In the robot's base an encoder board and two backup cells have to come out together with the connector panel, so that the cells can be changed with everything plugged in. This part carries them behind the panel. Origin is the panel's inner face, on its centre line, at the underside of this part; x goes into the base.

- Panel: M3 threads at ±34, 10 mm up. Connector screws end at its inner face at ±18 and ±50, 11.5 mm up.
- Board: 50 x 104 mm, M3 holes 40 x 94 mm apart, centred at x = 36.
- Cells: 26 mm in diameter, 50 long, 55 g each, lying crosswise in clips. One M3 screw each, at (82, ±28).

It all passes through a window 124 mm wide, whose lower edge is 4 mm below the origin. 300 a year.

The load is a board and 110 g of cells, so one bent sheet is enough: 1.5 mm galvanised steel, laser-cut, with a single bend. Cut edges are the only bare metal, and the base is dry inside.

The floor is 118 mm wide and 100 long, which clears the window by 3 mm on each side and reaches 5 mm past the cells. The lip is 20 mm high and screws to the panel with two M3.

Four more holes in the lip, 5.5 mm, lie over the connector screws, so a screw that stands slightly proud doesn't push the lip off the panel.

The floor has six equal 4.2 mm holes: four for pressed-in stand-offs under the board, two for clinch nuts under the cell clips. So every screw in the floor goes in from above, and nobody has to hold a nut beneath.

CAD program (CadQuery, mm):

```python
"""Tray."""

import cadquery as cq

CLEARANCE = {3: 3.4, 4: 4.5, 5: 5.5, 6: 6.6, 8: 9, 10: 10.5, 12: 13.5}
SOCKET_Y = 34
SOCKET_Z = 95
SOCKET_HOLES = (16, 41.5)
TRAY_Z, TRAY_HALF, TRAY_LENGTH, TRAY_LIP, TRAY_SHEET, TRAY_SCREWS = 42, 59, 100, 20, 1.5, (34, 52)
BOARD_AT = 36
BOARD_HOLES = (20, 47)
CELL_AT = (82, 28)


def both_sides(spots):
    return [(side * u, v) for u, v in spots for side in (1, -1)]


def corners_of(u, v):
    return [(u, v), (-u, v), (-u, -v), (u, -v)]


TRAY_STANDOFFS = [(BOARD_AT + u, v) for u, v in corners_of(*BOARD_HOLES)]
TRAY_CELLS = [(CELL_AT[0], side * CELL_AT[1]) for side in (-1, 1)]
TRAY_LIP_HOLES, STANDOFF_D = both_sides([(TRAY_SCREWS[0], TRAY_SCREWS[1] - TRAY_Z)]), 4.2
TRAY_RELIEFS = both_sides([(SOCKET_Y + side * SOCKET_HOLES[0], SOCKET_Z - SOCKET_HOLES[1] - TRAY_Z) for side in (1, -1)])  # for the tips of the sockets' screws

t = TRAY_SHEET
tray = (
    cq.Workplane("XZ")
    .moveTo(2 * t, 0)
    .lineTo(TRAY_LENGTH, 0)
    .lineTo(TRAY_LENGTH, t)
    .lineTo(2 * t, t)
    .tangentArcPoint((t, 2 * t), relative=False)
    .lineTo(t, TRAY_LIP)
    .lineTo(0, TRAY_LIP)
    .lineTo(0, 2 * t)
    .tangentArcPoint((2 * t, 0), relative=False)
    .close()
    .extrude(TRAY_HALF, both=True)
)
tray = tray.cut(cq.Workplane("XY").pushPoints(TRAY_STANDOFFS + TRAY_CELLS).circle(STANDOFF_D / 2).extrude(t))
tray = tray.cut(cq.Workplane("YZ").pushPoints(TRAY_LIP_HOLES).circle(CLEARANCE[3] / 2).extrude(t))
tray = tray.cut(cq.Workplane("YZ").pushPoints(TRAY_RELIEFS).circle(CLEARANCE[5] / 2).extrude(t))

result = tray
```
